On a robot's swinging bracket, a side plate carries one motor out from a base block. Each machine has three of these plates, so six are needed a year.

Datum: the motor's axis and seating face. The base lies toward −x.

- Motor: seat 80 mm across, pilot 32 mm, three M5 threads 8.5 mm deep on a 64 mm circle, at 0°, 120° and 240°.
- Base: face at x = −67, from y = −39 to 25. It has M4 screws at y = −30 and 15 that reach 8 mm past its face, and 3 mm dowels at y = −19 and 4 that stand out 6 mm. All lie 4 mm behind the seating face.
- A link turns 9 mm behind the seating face.
- A loose 5 mm homing pin stands at (15.9, 24.0), parallel to the shaft.
- Load: 1.8 kg at the motor's axis with the bracket swung up to 80° either way, and 3 N m of motor torque.
- Dry laboratory.

The turning link allows less than 9 mm, so I make the plate 8 mm thick and keep 1 mm of air. It is milled from 6061-T6. Its outline has a 39 mm radius round the motor's axis, 1 mm inside the seat's edge, and the plate meets the base over the base's full height.

The M5 heads are sunk 5.2 mm and lie just below the surface. The 2.8 mm of metal under them lets an M5 × 10 enter the motor by 7.2 mm.

The end face has two M4 threads, 9.5 mm deep, and two slip-fit dowel holes, all at mid-thickness. The motor's 3 N m loads the screws, 45 mm apart, with 67 N. With the bracket swung over, 1.8 kg at 67 mm bends the plate across its 64 × 8 mm root with under 2 MPa.

A reamed through hole takes the homing pin.

CAD program (CadQuery, mm):

```python
"""Link cheek."""

import math
import cadquery as cq

HOME_LIFT = 80
THREADS = {1.6: (0.35, 1.8, 3, 1.5, 3.3), 3: (0.5, 3.4, 5.5, 2.5, 6), 4: (0.7, 4.5, 7, 3, 7.5), 5: (0.8, 5.5, 8.5, 4, 9), 6: (1, 6.6, 10, 5, 11)}
LEAD = 0.3  # lead-in chamfer of fits
RUN = 0.03  # reamers for holes in which a pin of stock size turns or slides are this much over
MOTOR_PILOT_D = 32
MOTOR_PCD = 64
TAB_ANGLE = -60  # where the tab with the motor's plugs points, from +x; its threads lie 60, 180 and 300 degrees on from there
MOTOR_SEAT = 2.8  # metal under the heads of the motor screws
BASE_TOP = 25
CHEEK_R = 39
CHEEK_T = 8
CHEEK_L = 67
CHEEK_KNEE = 42
CHEEK_SCREWS = (-30, 15)
CHEEK_DOWELS = (-19, 4)
CHEEK_THREAD_DEEP = 9.5
CHEEK_DOWEL_DEEP = 7
HOME_PIN = (5, 30)
HOME_HOLE_D = HOME_PIN[0] + RUN
CLAMP_W = 20
CLAMP_NOSE = 20
CLAMP_TAPER = 3
PROXIMAL_W = 16


def polar(r, angle):
    return r * math.cos(math.radians(angle)), r * math.sin(math.radians(angle))


CHEEK_HOLES = [polar(MOTOR_PCD / 2, TAB_ANGLE + a) for a in (60, 180, 300)]


def home_hole(width, angle):
    """The homing pin's place in a cheek: it touches the middle of the lower taper of a link of that width, which stands at that angle."""
    flank = math.atan2(1, 2 * CLAMP_TAPER)
    x = CLAMP_NOSE + CLAMP_TAPER * (CLAMP_W - width) / 2 + HOME_PIN[0] / 2 * math.sin(flank)
    y = -(CLAMP_W + width) / 4 - HOME_PIN[0] / 2 * math.cos(flank)
    c, s = polar(1, angle)
    return x * c - y * s, x * s + y * c


LINK_CHEEK_HOME = home_hole(PROXIMAL_W, HOME_LIFT)


def drill_point(d):
    return d / 2 / math.tan(math.radians(59))


def end_hole(y, *outline):
    """A hole into the flat end of the cheek, turned about x from its outline (depth, radius)."""
    return (
        cq.Workplane("XY", origin=(-CHEEK_L, y, -CHEEK_T / 2))
        .polyline(outline)
        .close()
        .revolve(360, (0, 0, 0), (1, 0, 0))
    )


def tapped_hole(d, depth, y):
    """Blind thread, drilled three pitches deeper."""
    pitch = THREADS[d][0]
    core, deep = d - pitch, depth + 3 * pitch
    return end_hole(y, (0, 0), (0, d / 2), (depth, d / 2), (depth, core / 2), (deep, core / 2), (deep + drill_point(core), 0))


def dowel_hole(d, depth, y):
    """Reamed hole with a lead-in, drilled 1.5 deeper, a little under size."""
    pilot = round(d - 0.2, 1)
    deep = depth + 1.5
    return end_hole(
        y,
        (0, 0), (0, d / 2 + LEAD), (LEAD, d / 2), (depth, d / 2),
        (depth, pilot / 2), (deep, pilot / 2), (deep + drill_point(pilot), 0),
    )


cheek = (
    cq.Workplane("XY")
    .moveTo(0, -CHEEK_R)
    .threePointArc((CHEEK_R, 0), (0, CHEEK_R))
    .lineTo(-CHEEK_KNEE, CHEEK_R)
    .lineTo(-CHEEK_L, BASE_TOP)
    .lineTo(-CHEEK_L, -CHEEK_R)
    .close()
    .extrude(-CHEEK_T)
    .edges("|Z")
    .edges(cq.selectors.NearestToPointSelector((-CHEEK_KNEE, CHEEK_R, -CHEEK_T / 2)))
    .fillet(10)
)

# homing pin, with a lead-in at both ends
cheek = (
    cheek.pushPoints([LINK_CHEEK_HOME])
    .hole(HOME_HOLE_D)
    .edges("%CIRCLE")
    .filter(lambda e: abs(e.radius() - HOME_HOLE_D / 2) < 0.001)
    .chamfer(LEAD)
)

# motor pilot and screws, their heads sunk from below
cheek = (
    cheek.pushPoints([(0, 0)])
    .cskHole(MOTOR_PILOT_D, MOTOR_PILOT_D + 2 * LEAD, 90)
    .pushPoints(CHEEK_HOLES)
    .hole(THREADS[5][1])
)
heads = (
    cq.Workplane("XY", origin=(0, 0, -CHEEK_T))
    .pushPoints(CHEEK_HOLES)
    .circle(THREADS[5][4] / 2)
    .extrude(CHEEK_T - MOTOR_SEAT)
)
cheek = cheek.cut(heads)

# screws and dowels in the flat end
for y in CHEEK_SCREWS:
    cheek = cheek.cut(tapped_hole(4, CHEEK_THREAD_DEEP, y))
for y in CHEEK_DOWELS:
    cheek = cheek.cut(dowel_hole(3 + RUN, CHEEK_DOWEL_DEEP, y))

result = cheek
```
